This piece closes the back of a servo motor's housing and carries the rear bearing, the holding brake in front and the encoder's spring mount behind. From the housing's end face, with forward negative, it meets a 54 mm bore with a 51.5 x 1.5 O-ring and four M3 threads at (17, 26.3) mm turned by quarters, a 6001 bearing from -9.5 to -1.5 mm with 1.2 mm for a 60 N wave washer behind it, a brake face at -11.5 mm with a 27.96 mm pilot 1.2 mm high and M2.5 threads on a 44.6 mm circle at 30, 150 and 270 degrees, and the spring mount at +5.5 mm, 21.7 mm either side of the axis at 0 and 180 degrees, held by two M2.5 screws that thread into this piece. The bearing adds 49 N radially and the brake 2.2 N m, at about 100 C; a cover's four M3 screws pass at (-17, 26.3) mm, turned likewise, its 1 mm skirt, flush with the 60 mm square housing, fits round this piece but is notched at the housing's four M3 threads, from 3.6 mm inside each thread's axis out to the flat and the corner, and its gasket seals on the rear face. We build 60,000 a year.

Everything here has to share one axis, so bearing and brake use the same bore: the 28 mm seat runs right to the front of its boss, and the brake's pilot enters ahead of the bearing. One turned diameter centres both.

The body is die-cast A380, since bosses on both sides cost nothing extra in a die. The bearing boss is 35 mm across at its root, which leaves 3.2 mm of wall at its drafted front end, and three pads grow out of it under the brake's screws. Those screws come from behind with heads 2.5 mm high. Two feet, 3 mm high on the 2.5 mm rim, lift the encoder's spring 0.5 mm clear of them.

The rim steps inward past the cover's screws and reaches out only in four ears for its own. The spigot is 53.97 mm across and squeezes the O-ring by 0.25 mm. Bosses have 1.5 degrees of draft and the spigot's inside 4, with 0.8 mm radii where they meet the front floor.

The part in build123d (millimetres):

```python
"""Rear shield."""

from math import cos, radians, sin, sqrt, tan
from build123d import *

FRAME = 60
SHELF = 40
DIAGONAL = 59.6
EDGE_R = 2
PORT = (17, 26.3)
M3_CLEAR, M25_CLEAR = 3.4, 2.9
LEAD_IN, EDGE_BREAK = 0.5, 0.3
CAST_DRAFT, CORE_DRAFT, CAST_R, ROOT_R = 1.5, 4, 1, 0.8
SPIGOT_D, SPIGOT_BORE, SPIGOT_H = 53.97, 48, 5.5
O_RING, O_GROOVE_W, O_GROOVE_AT = (51.5, 1.5), 2, 1.5
HOUSING_X = 132.8
BRAKE_BACK_X = 121.3
BRAKE_CIRCLE = 44.6
BRAKE_SCREW_TURN = 30
RIM_T = 2.5
RIM_INSET = 1.2
NOTCH_BASE = 2.3
LAND_R, EAR, EAR_R = 0.8, 3.3, 0.5
REAR_BEARING, REAR_BEARING_X = (12, 28, 8), 123.3  # 6001
WAVE_GAP = 1.2
REAR_BOSS_D, SHIELD_BORE, PAD_D, FOOT_BOSS = 35, 19, 6.5, (5.3, 3)
FOOT_AT = 21.7
CAP_NOTCH = 3.6


def polar(r, angle):
    return r * cos(radians(angle)), r * sin(radians(angle))


def turned(corner, angle):
    """The corner (x, y, ...) turned about the origin."""
    (x, y, *rest), (c, s) = corner, polar(1, angle)
    return x * c - y * s, x * s + y * c, *rest


def around(corners, count):
    """The corners repeated evenly about the origin."""
    return [turned(corner, 360 * k / count) for k in range(count) for corner in corners]


BODY_PORTS = around([PORT], 4)
BRAKE_SCREWS = around([polar(BRAKE_CIRCLE / 2, BRAKE_SCREW_TURN)], 3)
FEET = around([(FOOT_AT, 0)], 2)


def outline(corners, plane=Plane.XY):
    """A sketch through corners (x, y) or (x, y, radius)."""
    with BuildSketch(plane) as sketch:
        with BuildLine():
            FilletPolyline([c[:2] for c in corners], radius=[c[2] if len(c) > 2 else 0 for c in corners], close=True)
        make_face()
    return sketch.sketch


def half_section(corners):
    """A sketch through corners (r, z), to be revolved about z."""
    return outline(corners, Plane.XZ)


def drafted(sketch, way, angle):
    """A prism from the sketch along the vector way, which narrows by the draft angle as it goes."""
    prisms, along = [], Vector(way).normalized()
    for face in sketch.faces():
        prism = Solid.extrude(face, way)
        walls = [f for f in prism.faces() if abs(f.normal_at().dot(along)) < 0.5]
        prisms.append(prism.draft(walls, Plane(face.center(), z_dir=along), angle))
    return prisms


def land_corners(inset):
    """The line that runs inside the wall of the cap and round its eight screw ports."""
    flat, notch = FRAME / 2 - inset, NOTCH_BASE + inset
    near, far = PORT[0] - notch, PORT[1] - notch
    root = (DIAGONAL / 2 - inset) * sqrt(2) - far
    half = [(flat, near, LAND_R), (far, near, min(notch - EDGE_BREAK, CAP_NOTCH)), (far, root, LAND_R)]
    return around(half + [(y, x, r) for x, y, r in reversed(half)], 4)


def spigot_corners(z, way):
    """Outside of a spigot with its O-ring groove, from its root at z to its tip."""
    r, groove = SPIGOT_D / 2, O_RING[0] / 2
    steps = [(r, 0), (r, O_GROOVE_AT), (groove, O_GROOVE_AT), (groove, O_GROOVE_AT + O_GROOVE_W), (r, O_GROOVE_AT + O_GROOVE_W), (r, SPIGOT_H - LEAD_IN), (r - LEAD_IN, SPIGOT_H)]
    return [(radius, z + way * along) for radius, along in steps]


SHIELD_FRONT = BRAKE_BACK_X - HOUSING_X
SEAT_FLOOR = REAR_BEARING_X + REAR_BEARING[2] + WAVE_GAP - HOUSING_X
REAR_SEAT = [(REAR_BEARING[1] / 2 + LEAD_IN / 2, SHIELD_FRONT), (REAR_BEARING[1] / 2, SHIELD_FRONT + LEAD_IN / 2),
             (REAR_BEARING[1] / 2, SEAT_FLOOR), (SHIELD_BORE / 2, SEAT_FLOOR), (SHIELD_BORE / 2, RIM_T)]


def rim_corners():
    """The rim of the shield: it passes inside the cap's screws, and reaches out with an ear to each of its own."""
    flat, shelf = FRAME / 2, SHELF / 2
    near, far = PORT[0] - EAR, PORT[1] - EAR
    root = (DIAGONAL / 2 - RIM_INSET) * sqrt(2) - far
    return around([*land_corners(RIM_INSET)[:3], (root, far, EDGE_BREAK), (shelf, far, EAR_R), (shelf, flat, EDGE_R), (near, flat, EAR_R), (near, flat - RIM_INSET, EAR_R)], 4)


def shield_bosses(stock=0):
    """In front the bearing boss with three pads for the brake, behind two bosses for the encoder tether."""
    with BuildSketch() as tall:
        Circle(REAR_BOSS_D / 2)
        with PolarLocations(BRAKE_CIRCLE / 2, 3, BRAKE_SCREW_TURN):
            SlotCenterPoint((-PAD_D / 2, 0), (0, 0), PAD_D)
        fillet([v for v in tall.vertices() if abs(Vector(v).length - REAR_BOSS_D / 2) < 0.01 and abs(v.Y) > 0.1], CAST_R)
    with BuildSketch(Plane.XY.offset(RIM_T)) as low:
        with Locations(FEET):
            Circle(FOOT_BOSS[0] / 2)
    return drafted(tall.sketch, (0, 0, SHIELD_FRONT - stock), CAST_DRAFT) + drafted(low.sketch, (0, 0, FOOT_BOSS[1] + stock), CAST_DRAFT)


def shield_roots(shield):
    """The edges where the bosses and the spigot stand on the floor of the shield."""
    floor = shield.edges().filter_by(Plane.XY).filter_by_position(Axis.Z, -0.01, 0.01)
    return [edge for edge in floor if (edge @ 0.5).length < SPIGOT_BORE / 2 + 0.1]


with BuildPart() as shield:
    add(drafted(outline(rim_corners()), (0, 0, RIM_T), CAST_DRAFT))
    revolve(half_section([*spigot_corners(0, -1), (SPIGOT_BORE / 2 + SPIGOT_H * tan(radians(CORE_DRAFT)), -SPIGOT_H), (SPIGOT_BORE / 2, 0)]), Axis.Z)
    add(shield_bosses())
    fillet(shield_roots(shield.part), ROOT_R)
    revolve(half_section([(0, SHIELD_FRONT), *REAR_SEAT, (0, RIM_T)]), Axis.Z, mode=Mode.SUBTRACT)
    with Locations(BODY_PORTS):
        Hole(M3_CLEAR / 2)
    with Locations(BRAKE_SCREWS):
        Hole(M25_CLEAR / 2)
    with Locations(FEET):
        Hole(2.5 / 2)

result = shield.part
```
